- Covers the high-voltage terminal on top of a sputter coater's lid, which peaks at 850 V, from the earthed metal round it.
- Datum (mm): terminal axis, lid's top face at z 0.
- Seat: an insulating bush on the lid, 18 across and 3 high.
- Terminal: an M5 stud ending at z 11, with nuts and a washer 15 across.
- Lead: its ring sits at z 7.3 and leaves sideways, 25° off straight back. It is already connected when this part goes on, from above.
- Hinge arm, fitted afterwards: an earthed steel channel over the terminal, underside at z 13.5, side walls at x ±16.5.
- An earth screw, head 5.6 across, stands on the lid at x 9.5, y 16 (y to the rear).
- Moves with the lid; no other load. Room air.
- 200 a year.

Between the stud's tip and the earthed arm there are only 13.5 − 11 = 2.5 mm of air. This cap puts solid insulation there: a 1.5 mm roof, with 0.5 mm free below it and 0.5 mm above. I turn it from PTFE rod and mill one slot.

The bore is 17.9 mm, so it grips the 18 mm bush lightly, and a 0.4 mm bevel starts it. It needs no screw. The arm lies 0.5 mm above the 13 mm high cap, which would have to rise 3 mm to leave the bush.

Outside it is 22 mm across. That makes the wall 2 mm thick and stays clear of the earth screw and the arm's sides.

The lead leaves through a slot 8 mm wide that reaches from the lower edge to the roof. Because it is open below, the cap drops over a lead that is already connected, and it can be turned to the lead's direction before it is pressed home.

The part in CadQuery (millimetres):

```python
"""Terminal shroud."""

import cadquery as cq

CAP_D = 18
SHROUD_D = 22
SHROUD_H = 13
SHROUD_ROOF = 1.5
SHROUD_SLOT = 8

# Covers the live stud, and is kept on by the arm above it; the lead leaves by the slot
rim, bore, roof = SHROUD_D / 2, CAP_D / 2 - 0.05, SHROUD_H - SHROUD_ROOF
slot = (
    cq.Workplane("XZ")
    .rect(SHROUD_SLOT, 2 * roof)
    .extrude(-SHROUD_D)
    .edges("|Y")
    .fillet(SHROUD_SLOT / 4)
)
shroud = (
    cq.Workplane("XZ")
    .polyline([
        (0, roof),
        (bore, roof),
        (bore, 0.4),
        (bore + 0.4, 0),
        (rim, 0),
        (rim, SHROUD_H - 0.5),
        (rim - 0.5, SHROUD_H),
        (0, SHROUD_H),
    ])
    .close()
    .revolve(360, (0, 0, 0), (0, 1, 0))
    .cut(slot)
)

result = shroud
```
